The operator opens this door to thread wire into a feeder on a robot's arm. Datum (mm): x from the feeder's rear, y inward from the tray's far side, z up from its underside.
- Tray: 330 long; upper corners cut at 45° from z 184, top at z 219.8.
- The fixed half of the roof ends at y 61.8. Two friction hinges, 0.8 N m each, lie on that line, and are screwed to the door from above: M4 at x 35.5, 60.5, 269.5 and 294.5, y 49.3.
- The door stays where it is left, up to 110° open.
- Latch: 19 mm neck with two upright flats 16 apart, at x 136, z 50.
- It also shields the gap along the front wall. A torch socket there occupies y 20 to 78, z 53 to 115.
- 1,000 a year.

To stay open, the door must be lighter than its hinges' friction. In 1.2 mm DC01 it weighs about 1 kg with its latch, centred some 115 mm from the pins: 1 × 9.81 × 0.115 ≈ 1.1 N m, against 1.6 N m from both hinges.

Wall, 45° slope and half the roof are bent from one laser-cut blank, so the whole far side opens at once and hands get in from above as well.

A flange is bent round the front edge, and stands 2.4 mm ahead of the front wall, so that the door swings without rubbing. The flange is narrow beside the torch socket and widens above it, passing it by 2 mm.

The hinge screws find clinch nuts under the roof, since the sheet is too thin to tap. The latch hole follows the neck's flats with 0.2 mm of play, which keeps the latch from turning with its wing.

The model, in CadQuery:

```python
"""Feeder side panel. The brief's datum lies at (-36, 78.8, 124) here, and y runs outward."""

import math
import cadquery as cq

CLINCH = {4: (5.4, 7.9, 2), 5: (6.4, 8.7, 2)}  # self-clinching nuts: hole, diameter, height

FEEDER_REAR, FEEDER_FRONT, FEEDER_FAR = -36, 294, 80
FEEDER_FLOOR, FEEDER_TOP, FEEDER_EAVE, ROOF_SEAM = 124, 345, 36, 17
SKIN = 1.2
TORQUE_HINGE_PX = 25  # screw pitch across the pin
TORQUE_HINGE_PY = 25  # screw pitch along the pin
DOOR_HINGES = (12, 246)
LATCH, LATCH_D, LATCH_FLATS, LATCH_L = (100, FEEDER_FAR, 174), 19, 16, 10

Nearest = cq.selectors.NearestToPointSelector


def feeder_side():
    """The far wall with its half of the roof."""
    miter = SKIN / 2 * math.tan(math.radians(22.5))
    bend, ridge, seam = FEEDER_TOP - FEEDER_EAVE, FEEDER_FAR - FEEDER_EAVE, ROOF_SEAM + 0.3
    outer = [(FEEDER_FAR, bend + miter), (ridge + miter, FEEDER_TOP)]
    inner = [(ridge - miter, FEEDER_TOP - SKIN), (FEEDER_FAR - SKIN, bend - miter)]
    profile = [
        (FEEDER_FAR, FEEDER_FLOOR), *outer, (seam, FEEDER_TOP),
        (seam, FEEDER_TOP - SKIN), *inner, (FEEDER_FAR - SKIN, FEEDER_FLOOR),
    ]
    side = (
        cq.Workplane("YZ", origin=(FEEDER_REAR, 0, 0))
        .polyline(profile).close()
        .extrude(FEEDER_FRONT - FEEDER_REAR)
    )
    middle = (FEEDER_REAR + FEEDER_FRONT) / 2
    for corners, r in ((inner, SKIN), (outer, 2 * SKIN)):
        a, b = [Nearest((middle, *corner)) for corner in corners]
        side = side.edges("|X").edges(a + b).fillet(r)

    spots = [(x + k * TORQUE_HINGE_PY / 2, ROOF_SEAM + TORQUE_HINGE_PX / 2) for x in DOOR_HINGES for k in (-1, 1)]
    holes = (
        cq.Workplane("XY", origin=(0, 0, FEEDER_TOP))
        .pushPoints(spots)
        .circle(CLINCH[4][0] / 2)
        .extrude(-SKIN)
    )
    return side.cut(holes)


def front_flange():
    x, y, eave = FEEDER_FRONT + 3 * SKIN, FEEDER_FAR, FEEDER_TOP - FEEDER_EAVE - 4
    start, middle = x - SKIN / 2 - 20, (FEEDER_FLOOR + FEEDER_TOP) / 2
    flange = [(61, FEEDER_FLOOR), (FEEDER_FAR, FEEDER_FLOOR), (FEEDER_FAR, eave), (FEEDER_FAR - 4, eave), (FEEDER_FAR - 4, eave + 8), (FEEDER_FAR - FEEDER_EAVE, FEEDER_TOP),
              (ROOF_SEAM, FEEDER_TOP), (ROOF_SEAM, 241), (61, 241)]
    sheet = (
        cq.Workplane("XY", origin=(0, 0, FEEDER_FLOOR))
        .polyline([(start, y), (x, y), (x, ROOF_SEAM), (x - SKIN, ROOF_SEAM), (x - SKIN, y - SKIN), (start, y - SKIN)])
        .close()
        .extrude(FEEDER_TOP - FEEDER_FLOOR)
        .edges("|Z").edges(Nearest((x - SKIN, y - SKIN, middle))).fillet(SKIN)
        .edges("|Z").edges(Nearest((x, y, middle))).fillet(2 * SKIN)
    )
    plan = cq.Workplane("YZ", origin=(FEEDER_FRONT - 30, 0, 0)).polyline(flange).close().extrude(40)
    return sheet.intersect(plan)


def latch_neck(play=0):
    flats = cq.Workplane("XZ", origin=LATCH).rect(LATCH_FLATS + play, 2 * LATCH_D).extrude(LATCH_L)
    return cq.Workplane("XZ", origin=LATCH).circle((LATCH_D + play) / 2).extrude(LATCH_L).intersect(flats)


def make_feeder_side_panel():
    return front_flange().union(feeder_side()).cut(latch_neck(0.2))


result = make_feeder_side_panel()
```
